- The sleeve of a gantry carriage guides a vertical ram between two side plates. This part joins them in front.
- Datum: the ram's axis, at the underside of the carriage's deck.
- Side plates: 12 thick, inner faces 336 apart. They reach 490 down, and their front edges lie 130 in front of the axis. A second wall of the same size joins them behind the ram.
- Ram: its front face is 90 in front of the axis. Hoses and oil lines cross in front of it, just above this part, and need 30 there.
- Guide blocks on the side plates, 70 and 435 down, push sideways in a hard stop. This part's share is 15 kN of shear along its width.
- Nothing is mounted on it.
- Indoors; 40 a year.

With only the side plates, the sleeve would rack like an open frame when the ram pushes sideways. A plain wall welded along both edges and under the deck makes it a box, together with the wall behind the ram.

It is a laser-cut rectangle of S235, 336 × 490 × 6, welded in and painted with the carriage. The side plates fix its width and height. Set flush with their front edges, it leaves 130 - 6 - 90 = 34 mm in front of the ram for the lines.

Shear asks little: 15 kN / (336 × 6) = 7 MPa. Sheet of 3 mm would carry it too, but 6 mm takes a sound fillet weld to 12 mm plates and stays flatter as it cools. With nothing to mount, it has no holes.

The model, in CadQuery:

```python
"""Sleeve front wall. Origin in the middle of its top edge, on the face toward the ram, 124 in front of the ram's axis; Y up, Z to the front."""

import cadquery as cq

CARRIAGE_W = 360
SIDE_T = 12
WALL_T = 6
INSIDE_W = CARRIAGE_W - 2 * SIDE_T
SLEEVE_DEPTH = 490

wall = cq.Workplane("XY").box(INSIDE_W, SLEEVE_DEPTH, WALL_T, centered=(True, False, False)).translate((0, -SLEEVE_DEPTH, 0))

result = wall
```
